Background: a 72 kg yard robot has a soft safety edge across its front that stops it on contact. This part is the stiff back the edge is bonded to.

- Safety edge: 490 long, 19 high at its base, bonded over its full length. Its lead leaves the back 100 mm right of the middle through a rubber sleeve of 7 mm outside diameter.
- Two brackets behind, each 58 wide, centred 135 either side of the middle. Each has two M5 threads, 20 apart, on the rail's centreline; the bracket is 4 thick.
- Nothing may stand up under the bonded edge.
- Load: the robot may push against a post with 400 N at either end of the rail.
- Outdoors, splashed and salted, -25 to +50 °C.
- 120 needed a year.

A straight bar does this, so it is sawn from 20 x 12 flat bar in 6061-T6, milled to 18 high, drilled and powder coated. It is 490 long to match the edge, and 18 high, so the edge's 19 mm base covers it.

Thickness comes from the push at the end. The rail overhangs its bracket by 245 - 164 = 81 mm, so 400 N gives 32 N m. Taken wholly at a countersunk screw hole, the weakest section there (about 250 mm³) sees some 130 MPa at 12 mm thick. On the same cautious assumption an 8 mm bar would see about 300 MPa, above its yield strength.

Four M5 screws go in from the front, countersunk so that the bonding face stays flat. The lead gets a 7 mm hole at 100 mm, which clears the bracket's edge by 2.5 mm.

The part in FreeCAD (millimetres):

```python
"""Bumper rail. x runs to the robot's left, and the edge is bonded to the face at z = 12."""

import FreeCAD as App
import Part
from FreeCAD import Vector

BUMPER_L = 490
BUMPER_H = 19
BUMPER_BRACKET_X = 135
EDGE_LEAD_X = -100
EDGE_LEAD_D = 7


def block(width, depth, z0, z1):
    return Part.makeBox(width, depth, z1 - z0, Vector(-width / 2, -depth / 2, z0))


def drill(shape, points, d, depth, z):
    for x, y in points:
        shape = shape.cut(Part.makeCylinder(d / 2, depth, Vector(x, y, z - depth)))
    return shape


def countersink(shape, points, d, depth, z):
    shape = drill(shape, points, CLEAR[d], depth, z)
    height = 0.62 * d
    for x, y in points:
        shape = shape.cut(Part.makeCone(d / 2, 1.12 * d, height, Vector(x, y, z - height)))
    return shape


CLEAR = {3: 3.4, 4: 4.5, 5: 5.5, 6: 6.6, 8: 9}
BUMPER_SCREWS = [(s * BUMPER_BRACKET_X + x, 0) for s in (1, -1) for x in (-10, 10)]
BUMPER_RAIL_T = 12


def make_bumper_rail():
    rail = block(BUMPER_L, BUMPER_H - 1, 0, BUMPER_RAIL_T)
    rail = countersink(rail, BUMPER_SCREWS, 5, BUMPER_RAIL_T, BUMPER_RAIL_T)
    rail = drill(rail, [(EDGE_LEAD_X, 0)], EDGE_LEAD_D, BUMPER_RAIL_T, BUMPER_RAIL_T)  # the strip's lead
    return rail.removeSplitter()


result = make_bumper_rail()
Part.show(result)
```
